We need an anchor for a spring screw. On a flat steel deck, a swinging plate carries a drive motor. A spring presses on the plate's arm and holds the pinion in its rack. The M6 screw through that spring passes freely through the arm and must find its thread in your part, which stays fixed to the deck.

The screw lies level, its axis 6.5 mm above the deck. Your near face stands 4 mm from the arm, which swings up to 1.4 mm either way as the pinion follows the rack. With the spring relaxed, the screw's tip reaches 4.9 mm past that face; once set, it reaches 16.4 mm. It pulls toward the arm with 275 N, and with up to 310 N as the pinion follows the rack. Behind your near face 30 mm are free. The deck is mild steel and is painted. Two per machine, so 50 a year.

The part is little more than a thread at the right height. A piece of S235 flat bar, 40 x 20 x 15 mm, is sawn off and welded to the deck.

The thread runs through the full 20 mm along the screw. At its setting the screw holds by 16.4 mm, and its tip stays inside. With the spring relaxed it already has 4.9 mm, nearly five turns, so a fitter can start it by hand and then load the spring.

At 6.5 mm above the deck, an M6 hole leaves 3.5 mm of steel below it; the 15 mm height leaves 5.5 mm above. The pull tips the block with 310 N x 6.5 mm = 2.0 N m, which a 3 mm fillet weld along each of the two 20 mm ends takes easily, with 7 N/mm2 in bending. The 40 mm sides stay free of weld: the arm comes within 2.6 mm of the near one, so a bead there would foul it, and would lie just under the thread's mouth.

I drill and tap in a jig, from the underside, since the height sets whether the screw runs true through the arm.

CAD program (CadQuery, mm):

```python
"""Spring block."""

import cadquery as cq

SPRING_BLOCK = (40, 20, 15)
SPRING_D = 12
SPRING_BLOCK_HOLE_D = 6

MESH_SPRING_Z = SPRING_D / 2 + 0.5

result = (
    cq.Workplane("XY")
    .box(*SPRING_BLOCK, centered=(True, True, False))
    .cut(
        cq.Workplane("XZ", origin=(0, SPRING_BLOCK[1] / 2, MESH_SPRING_Z))
        .circle(SPRING_BLOCK_HOLE_D / 2)
        .extrude(SPRING_BLOCK[1])
    )
)
```
